- Carries the left track's rollers, idler and drive. From the slewing axis: x toward the sprocket, y up from the floor, z outward from the chain's middle.
- Centre frame: face z = -34; M4 at (±66, 49), (±90, 42). Lead hole 7 mm at (24, 46).
- Roller axles, 4 mm press fit, shoulder at z = -10: eight from x = -104 every 30.2, y = 14.5, flange radius 7; two at (-40, 71), (48, 71), flange radius 6.5.
- Sprocket shaft, 8 mm, at (158, 34.5), with a 31 mm bevel wheel in grease; a cover closes it from inside with nine M1.6 screws.
- Motor 32 x 84 on a plate 32 wide with a 20 mm square nose; axis through the shaft at z = -14, rising 4° toward the idler; 1.8 N m. Two M3 from the back hold the plate, 35.5 from the shaft along that axis and 8 to each side of it.
- Idler yoke: 10 high, z = ±14.2, sliding at y = 34.5. Spring 12 mm, seat x = -68, 260 N; its nut needs a spanner.
- Side plate at z = 14.5, four M2. It carries a step, whose M2 screws reach in to z = 14 at (-60.5, 28.5) and (-60.5, 37).
- One track may carry 211 N. Sand; 150 a year.

Motor, gears, spring and rollers must all line up, so one block of 6061-T6 holds them, milled from the outer side and then from the back.

The motor lies in a pocket open to the outside, 32.3 mm wide. Its walls hold the motor plate and so take the 1.8 N m. A 3.7 mm floor remains toward the centre frame. The gears have their own round case, open to the back, so grease and grit stay apart. Only a 20.1 mm channel joins the two, and the plate's nose plugs it.

The roller axles press into a wall 7 mm thick, from z = -17 to -10. Above the bottom rollers a spine runs out to the side plate. It starts at y = 23, which clears their flanges by 1.5 mm.

The yoke slides in a slot 10.2 mm high. The spring sits in a pocket behind it, with a relieved corner at the seat so that the coil lies flat. A window from x = -123 to -110 lets the spanner in.

The model, in CadQuery:

```python
"""Left track frame."""

import math
import cadquery as cq


def polar(r, angle, centre=(0, 0)):
    return (centre[0] + r * math.cos(math.radians(angle)), centre[1] + r * math.sin(math.radians(angle)))


def heading(a, b):
    return math.degrees(math.atan2(b[1] - a[1], b[0] - a[0]))


def along(a, b, run, left=0):
    """The point that lies run from a toward b, and left to the left of that line."""
    return polar(left, heading(a, b) + 90, polar(run, heading(a, b), a))


PITCH = {1.6: 0.35, 2: 0.4, 2.5: 0.45, 3: 0.5, 4: 0.7, 5: 0.8, 6: 1.0, 8: 1.25}
CORE = {1.6: 1.25, 2: 1.6, 2.5: 2.05, 3: 2.5, 4: 3.3, 5: 4.2, 6: 5.0, 8: 6.8}
CLEAR = {1.6: 1.8, 2: 2.3, 2.5: 2.8, 3: 3.4, 4: 4.5, 5: 5.5}
SUNK_HEAD = 2.24  # ISO 10642: head diameter in thread diameters
DRILL_POINT = 0.3  # depth of a 118 degree point in diameters
LEAD_IN = 0.3
SHOE_PITCH = 16.5
SHOE_PLATE = (-4.7, -3.2)  # from the pins' line
GROUSER_H = 1.8
RAIL_R = 3
SPROCKET_TEETH = 21
PITCH_R = SHOE_PITCH / 2 / math.sin(2 * math.pi / SPROCKET_TEETH)
PIN_Y = GROUSER_H - SHOE_PLATE[0]
AXLE_Y = PIN_Y + PITCH_R
SPROCKET = (158, AXLE_Y)
ROLLER_D = 10
ROLLER_AXLE_D = 4
ROLLERS = [(-104 + 30.2 * k, PIN_Y + RAIL_R + ROLLER_D / 2) for k in range(8)]
TOP_ROLLERS = [(-40, 71), (48, 71)]
FRAME_IN, WALL_IN, WALL_OUT, ROOF_SEAT, FRAME_OUT = -34, -17, -10, -4.5, 14.5  # faces of the track frame, from inside to outside
FRAME_TOP, SPINE = 62, (-113, 12, 23, 41)
PLATE_LOW = 9
PLATE_SCREWS = [(-30, 37), (-30, 28), (-101, 25.2), (4, 32)]
YOKE_H = 10
YOKE_ARM = (9.7, 14.2)
SPRING_D = 12
SPRING_SEAT = -68
NUT_WINDOW = (-123, -110, 11)
MOTOR_TILT = 4
MOTOR_Z = -14
MOTOR_PLATE = (33, 38)
MOTOR_ROOM, MOTOR_FLOOR, MOTOR_WAY = 32.3, -30.3, (28, 145)  # the pocket's walls take the motor plate's torque
SNOUT_FACE = 17
SNOUT_SIDE = 20
GEAR_CASE_R = 21
GEAR_ROOM_D, GEAR_ROOF = 32.6, (-3.9, -2.5)  # the case is filled with grease
GEAR_COVER_SCREWS = [*[polar(18.7, a) for a in (100, 140, 180, 220, 260)], *[(x, k * y) for x, y in ((19, 19.9), (43, 21.2)) for k in (-1, 1)]]
SHAFT_D = 8
STEPS_X = (-72, 77)
STEP_SCREWS = [(x, y) for x in (-11.5, 11.5) for y in (28.5, 37)]
LEG_SCREWS = [(x * k, y) for k in (-1, 1) for x, y in ((66, 49), (90, 42))]
LEAD_HOLE = (24, 46)
LEAD_HOLE_D = 7


def tangent_normals(circles):
    return [heading(a, b) - math.degrees(math.acos((a[2] - b[2]) / math.dist(a[:2], b[:2]))) for a, b in zip(circles, [*circles[1:], circles[0]])]


def around(circles, start, end):
    """The prism inside a string laid anticlockwise round circles (x, y, radius); a negative radius is a hollow, 0 a corner."""
    normals = tangent_normals(circles)
    string = cq.Workplane("XY", origin=(0, 0, start)).moveTo(*polar(circles[0][2], normals[-1], circles[0]))
    for k, c in enumerate(circles):
        first, last = normals[k - 1], normals[k]
        if k:
            string = string.lineTo(*polar(c[2], first, c))
        if c[2]:
            turn = (last - first) % 360 if c[2] > 0 else -((first - last) % 360)
            string = string.threePointArc(polar(c[2], first + turn / 2, c), polar(c[2], last, c))
    return string.close().extrude(end - start)


def block(x0, x1, y0, y1, z0, z1, r):
    return cq.Workplane("XY", origin=(x0, y0, z0)).box(x1 - x0, y1 - y0, z1 - z0, centered=False).edges("|Z").fillet(r)


def seats_z(points, z, way=1):
    """Places for screws: each point lies on the face under the head, and way points out of that face."""
    return [cq.Location((p[0], p[1], z), (1, 0, 0), 0 if way > 0 else 180) for p in points]


def bore(places, steps):
    """Tools for a round hole of steps (diameter, depth) under each place."""
    section = [(0, -steps[0][1]), *[(d / 2, -depth) for d, depth in steps], *([(0, -steps[-1][1])] if steps[-1][0] else [])]
    tool = cq.Workplane("XZ").polyline(section).close().revolve(360, (0, 0), (0, 1)).val()
    return cq.Workplane("XY").newObject([tool.moved(place) for place in places])


def drill(places, d, depth):
    return bore(places, [(d, 0), (d, depth)])


def ream(places, d, depth):
    """A through hole for a fit, with a lead-in at its mouth."""
    return bore(places, [(d + 2 * LEAD_IN, 0), (d, LEAD_IN), (d, depth)])


def blind(places, d, depth):
    return bore(places, [(d, 0), (d, depth), (0, depth + DRILL_POINT * d)])


def tap(places, m, depth):
    """A blind thread, its core hole two pitches deeper."""
    end = depth + 2 * PITCH[m]
    return bore(places, [(m, 0), (m, depth), (CORE[m], depth), (CORE[m], end), (0, end + DRILL_POINT * CORE[m])])


def sink(places, m, depth):
    """A clearance hole, countersunk for ISO 10642."""
    head = round(SUNK_HEAD * m + 0.1, 1)
    return bore(places, [(head, 0), (CLEAR[m], (head - CLEAR[m]) / 2), (CLEAR[m], depth)])


def on_motor_line(run, left=0):
    return along(SPROCKET, polar(1, 180 - MOTOR_TILT, SPROCKET), run, left)


MOTOR_PLATE_INNER = [-8, 8]


def motor_plate_screws(offsets):
    return [on_motor_line(sum(MOTOR_PLATE) / 2, left) for left in offsets]


def on_motor_strip(start, end, half, z0, z1, r):
    return block(start, end, -half, half, z0, z1, r).rotate((0, 0, 0), (0, 0, 1), 180 - MOTOR_TILT).translate((*SPROCKET, 0))


def gear_cover_screws():
    return [on_motor_line(*p) for p in GEAR_COVER_SCREWS]


nose, case, channel, (x0, x1, window) = (-150, AXLE_Y), (*SPROCKET, GEAR_CASE_R), SNOUT_SIDE / 2 + 0.05, NUT_WINDOW

inner = around([(-104, 23, 4), (0, 9, -10), (18, 14.5, 4), (110, 14.5, 4), case, (106, FRAME_TOP - 10, 10), (-104, FRAME_TOP - 4, 4)], FRAME_IN, WALL_IN)

wall = [(-120, PLATE_LOW + 1, 0), (120, PLATE_LOW + 10, 10), case, (106, FRAME_TOP - 10, 10)]
for x, y in TOP_ROLLERS[::-1]:
    wall += [(x + 11, FRAME_TOP + 4, -4), (x, y, 4.5), (x - 11, FRAME_TOP + 4, -4)]
wall += [(-110, FRAME_TOP - 10, 10), (*nose, 23)]

gear_case = around([case, *[(*on_motor_line(MOTOR_WAY[0] - 5, k * channel), 4) for k in (-1, 1)]], WALL_OUT, GEAR_ROOF[1])

roof_z = (WALL_OUT + ROOF_SEAT) / 2
roof = (
    cq.Workplane("XY", origin=(0, 0, WALL_OUT))
    .polyline([
        (SPINE[0], SPINE[2]), (SPINE[1], SPINE[2]), (SPINE[1], 40), (100, 40),
        (100, FRAME_TOP - 1), (SPINE[0] + 3, FRAME_TOP - 1), (SPINE[0], 40),
    ])
    .close()
    .extrude(ROOF_SEAT - WALL_OUT)
    .edges("|Z and <Y").fillet(3)
    .edges(cq.selectors.NearestToPointSelector((SPINE[1], 40, roof_z))).fillet(4.2)
    .edges(cq.selectors.NearestToPointSelector((SPINE[0] + 3, FRAME_TOP - 1, roof_z))).fillet(3)
)

frame = (
    inner
    .union(around(wall, WALL_IN, WALL_OUT))
    .union(gear_case)
    .union(roof)
    .union(block(*SPINE, ROOF_SEAT, FRAME_OUT, r=3))
)

# The motor lies in a pocket on the outer side, the gears in one on the inner side; what joins them is the channel for the motor plate's nose
gear_room = cq.Workplane("XY", origin=(*SPROCKET, FRAME_IN)).circle(GEAR_ROOM_D / 2).extrude(GEAR_ROOF[0] - FRAME_IN)
frame = (
    frame
    .cut(on_motor_strip(*MOTOR_WAY, MOTOR_ROOM / 2, MOTOR_FLOOR, FRAME_OUT, 4.5))
    .cut(on_motor_strip(SNOUT_FACE + 2, MOTOR_PLATE[1], channel, MOTOR_Z - channel, FRAME_OUT, 2.6))
    .cut(gear_room)
    .cut(on_motor_strip(0, SNOUT_FACE + 8, channel, FRAME_IN, GEAR_ROOF[0], 4.5))
    .cut(drill(seats_z([SPROCKET], GEAR_ROOF[1]), SHAFT_D + 0.2, GEAR_ROOF[1] - GEAR_ROOF[0]))
    .cut(tap(seats_z(gear_cover_screws(), FRAME_IN, -1), 1.6, 4.6))
)

# for the spring, its seat relieved
room_z = -SPRING_D / 2 - 0.7
relief = (
    cq.Workplane("XY", origin=(SPRING_SEAT - 2.6, AXLE_Y - 3.1, room_z))
    .slot2D(6.2 + 5.2, 5.2, 90)
    .extrude(FRAME_OUT - room_z)
)
frame = (
    frame
    .cut(block(-180, SPINE[0] + 5, AXLE_Y - YOKE_H / 2 - 0.1, AXLE_Y + YOKE_H / 2 + 0.1, -YOKE_ARM[1] - 0.3, FRAME_OUT, r=3))  # guide of the idler's yoke
    .cut(block(x0, x1, AXLE_Y - window, AXLE_Y + window, WALL_IN, FRAME_OUT, r=4.5))
    .cut(block(x0, SPRING_SEAT, AXLE_Y - 7.2, AXLE_Y + 12, room_z, FRAME_OUT, r=2.6))
    .cut(relief)
)

frame = (
    frame
    .cut(ream(seats_z(ROLLERS, WALL_OUT), ROLLER_AXLE_D, WALL_OUT - FRAME_IN))
    .cut(ream(seats_z(TOP_ROLLERS, WALL_OUT), ROLLER_AXLE_D, WALL_OUT - WALL_IN))
    .cut(tap(seats_z(PLATE_SCREWS, FRAME_OUT), 2, 6))
    .cut(blind(seats_z([(STEPS_X[0] + x, y) for x, y in STEP_SCREWS if x > 0], FRAME_OUT), 2.5, 1.5))  # room for the tips of the step's screws
)

for x, y in LEG_SCREWS:
    if x < 0:
        frame = frame.cut(block(x - 6, x + 6, y - 6, y + 6, MOTOR_FLOOR, FRAME_OUT, r=4.5))

frame = (
    frame
    .cut(sink(seats_z(LEG_SCREWS, MOTOR_FLOOR), 4, MOTOR_FLOOR - FRAME_IN))
    .cut(sink(seats_z(motor_plate_screws(MOTOR_PLATE_INNER), FRAME_IN, -1), 3, MOTOR_FLOOR - FRAME_IN))
    .cut(drill(seats_z([LEAD_HOLE], MOTOR_FLOOR), LEAD_HOLE_D, MOTOR_FLOOR - FRAME_IN))
)

result = frame
```
